Please design a spacer plate for the gear towers of a toy truck. It presses onto a row of eight studs and offers eight more on top, so that bricks with shaft holes stack at the right height. One layer is 3.2 mm.

The studs are 4.8 mm across and 1.7 mm high, at 4, 12, 20 and 28 mm each side of the middle. All eight below belong to one element, and its row may be up to 0.33 mm longer or shorter over 56 mm. The main shaft runs below, 4 mm to one side of the middle, and the shafts above must stay true to it there. There is 8 mm of width, with gears running beside it.

Stalled motors press a plate down with some 30 N and try to tip it along its row. Six a year.

Eight tight round seats can't follow a row that is 0.33 mm out. So only one seat is round, 4.75 mm across: the one over the main shaft, where position counts. The other seven are slots, 4.75 by 5.45 mm. They grip across the row and leave 0.325 mm each way along it.

I print it in PA12, studs up, 63.8 by 7.8 mm. A hollow underside would leave two thin walls to snap, so the plate stays solid between its seats. Seats 1.8 mm deep leave a 1.4 mm roof, and 1.2 mm of wall at the ends.

When the motors stall and the tower tries to tip, the end studs are pulled hardest. Their grip of 0.05 mm is tried by hand on each plate, and has to be tested with the motors stalled.

The part in FreeCAD (millimetres):

```python
"""Plate 1x8."""

import FreeCAD as App
import Part
from FreeCAD import Vector

P = 8  # stud and hole pitch
GAP = 0.1  # every element stays this far inside its grid cell
PLATE = 3.2
STUD_D = 4.8
STUD_H = 1.7
SEAT_FLOAT = 0.35  # a stud may lie this far off its place, each way, along a slotted seat
GRIP = 0.05  # interference of studs, axles and friction pins: 1 % of strain
LEAD = 0.3  # lead-in chamfers


def turned(*points):
    """The solid that a profile of (radius, z) sweeps about Z."""
    corners = [Vector(r, 0, z) for r, z in points]
    profile = Part.Face(Part.makePolygon(corners + corners[:1]))
    return profile.revolve(Vector(0, 0, 0), Vector(0, 0, 1), 360)


def stud():
    top = [(STUD_D / 2, STUD_H - LEAD), (STUD_D / 2 - LEAD, STUD_H)]
    return turned((0, 0), (STUD_D / 2, 0), *top, (0, STUD_H))


def stud_row(count):
    return [(k - (count - 1) / 2) * P for k in range(count)]


def slot(x, travel, width, height):
    """A slot along X, centred on x, with its round ends' centres travel apart."""
    r = width / 2
    x1, x2 = x - travel / 2, x + travel / 2
    wire = Part.Wire([
        Part.LineSegment(Vector(x1, -r, 0), Vector(x2, -r, 0)).toShape(),
        Part.Arc(Vector(x2, -r, 0), Vector(x2 + r, 0, 0), Vector(x2, r, 0)).toShape(),
        Part.LineSegment(Vector(x2, r, 0), Vector(x1, r, 0)).toShape(),
        Part.Arc(Vector(x1, r, 0), Vector(x1 - r, 0, 0), Vector(x1, -r, 0)).toShape(),
    ])
    return Part.Face(wire).extrude(Vector(0, 0, height))


nx = 8
locating = (-P / 2,)

seat_d = STUD_D - GRIP
length, width = nx * P - 2 * GAP, P - 2 * GAP
part = Part.makeBox(length, width, PLATE, Vector(-length / 2, -width / 2, 0))

seats = [Part.makeCylinder(seat_d / 2, STUD_H + GAP, Vector(x, 0, 0)) for x in locating]
seats += [slot(x, 2 * SEAT_FLOAT, seat_d, STUD_H + GAP) for x in stud_row(nx) if x not in locating]
part = part.cut(seats)

studs = [stud().translated(Vector(x, 0, PLATE)) for x in stud_row(nx)]
result = part.multiFuse(studs).removeSplitter()
Part.show(result)
```
